In a wire gripper built 400 times a year, air pulls this piston and its rod back by 6 mm with up to 286 N, in a 25 mm bore. From its rear face, with the jaw shut: the bore narrows to 22.4 mm at 8.5 mm and ends at 10.5 mm, where 0.5 mm must stay clear, the rod runs in a 10 mm bush and then, from 14.5 to 16.5 mm, through a 10 x 1.5 mm O-ring, and its end at 25.7 mm takes an M5 stud 6.5 mm long, tightened with 2 N m from the rear. From behind come a 19 mm spring of 1.9 mm wire, seated 8.5 mm in, and a 5.7 mm stem with an O-ring for a 6 mm bore, which enters up to 10.9 mm and whose air must get ahead of the piston; the 9 mm boss that the stem stands on stops the middle of the piston's rear face after the 6 mm; a 25 x 21.9 x 2.5 mm guide ring and a 21 x 2 mm O-ring run in the cylinder.

Piston and rod are one turned piece of stainless steel 303, so the ring grooves and the rod share one chucking and one axis. The rod needs no plating.

The 24.6 mm lands stay 0.2 mm clear of the bore, leaving the guide ring to carry the load. The O-ring groove is 21.6 mm across, which squeezes the 2 mm cord by 15%.

The spring's seat is a ring-shaped recess, 8.5 mm deep. The hub left standing in the middle is a hexagon, 9 mm across flats, so a socket can tighten the stud from the rear. It also holds the stem's bore, 6 mm wide and 11.6 mm deep, with a tapered mouth for the O-ring.

A 1 mm cross hole at 10.6 mm lets the air out just ahead of the crown, which ends at 10 mm. The stem's bore and the M5 hole leave a web of about 1.5 mm between them.

The model, in CadQuery:

```python
"""Piston."""

from math import cos, radians
import cadquery as cq

EDGE = 0.3                                  # edge breaks and lead-ins
STROKE = 6
OVERTRAVEL = 0.5                            # left to the piston when the jaw is shut
RECESS_END = 24
BORE_LEAD = 0.8                             # eases the O-rings on at 20 degrees
ROD_D = 10
PLAY = 0.04                                 # taken off the rod
PORT_BOSS_L = 7.5
PISTON_AT = PORT_BOSS_L + STROKE
PISTON_D, PISTON_L, ROD_END = 24.6, 7.9, 25.7   # the lands stay clear of the bore: the guide ring and the rod bush carry it
CROWN_D, CROWN_END = 22, RECESS_END - OVERTRAVEL - PISTON_AT
GUIDE_D, GUIDE_AT = 21.9, 0.9               # groove for an ISO 10766 guide ring
GROOVE_D = 21.6
GROOVE_W = 2.65
GROOVE_AT = 4.35
SEAT_D, SEAT_DEPTH = 19.5, 8.5
HUB_FLATS, HUB_R = 9, 0.5                   # a hexagon for a 9 mm socket, which screws the piston onto the M5 stud
STEM_HOLE_D, STEM_HOLE_L, STEM_PILOT_D = 6, 11.6, 5.7
STEM_MOUTH_D, STEM_LEAD = 7, 1.4            # takes in the stem's O-ring at 20 degrees
FEED_D, FEED_AT = 1, 10.6
STUD_THREAD = 5
STUD_PITCH = 0.8
STUD_TAPPED = 8.3
STUD_DRILLED = 9.6
DRILL_POINT = 0.3                           # height of a drill's point over its diameter

r, crown, rod, hole, pilot = PISTON_D / 2, CROWN_D / 2, (ROD_D - PLAY) / 2, STEM_HOLE_D / 2, STEM_PILOT_D / 2
grooves = [point for d, at in ((GUIDE_D, GUIDE_AT), (GROOVE_D, GROOVE_AT))
           for point in ((r, at), (d / 2, at), (d / 2, at + GROOVE_W), (r, at + GROOVE_W))]
outside = [(r - EDGE, 0), (r, EDGE), *grooves, (r, PISTON_L - EDGE), (r - EDGE, PISTON_L),
           (crown, PISTON_L), (crown, CROWN_END - EDGE), (crown - EDGE, CROWN_END),
           (rod, CROWN_END), (rod, ROD_END - BORE_LEAD), (rod - EDGE, ROD_END)]
# the stud's hole, with its thread at the major diameter
stud_drill_d = STUD_THREAD - STUD_PITCH
stud_hole = [(STUD_THREAD / 2, ROD_END), (STUD_THREAD / 2, ROD_END - STUD_TAPPED),
             (stud_drill_d / 2, ROD_END - STUD_TAPPED), (stud_drill_d / 2, ROD_END - STUD_DRILLED),
             (0, ROD_END - STUD_DRILLED - DRILL_POINT * stud_drill_d)]
air_way = [(0, STEM_HOLE_L + DRILL_POINT * STEM_PILOT_D), (pilot, STEM_HOLE_L), (hole, STEM_HOLE_L), (hole, STEM_LEAD), (STEM_MOUTH_D / 2, 0)]

hub = (
    cq.Workplane("XY")
    .polygon(6, HUB_FLATS / cos(radians(30)))
    .extrude(SEAT_DEPTH)
    .edges("|Z")
    .fillet(HUB_R)
)
seat = cq.Workplane("XY").circle(SEAT_D / 2).extrude(SEAT_DEPTH).cut(hub)
feed = cq.Workplane("YZ").center(0, FEED_AT).circle(FEED_D / 2).extrude(ROD_D, both=True)

piston = (
    cq.Workplane("XZ")
    .polyline(outside + stud_hole + air_way)
    .close()
    .revolve(360, (0, 0, 0), (0, 1, 0))
    .cut(seat)
    .cut(feed)
)

result = piston
```
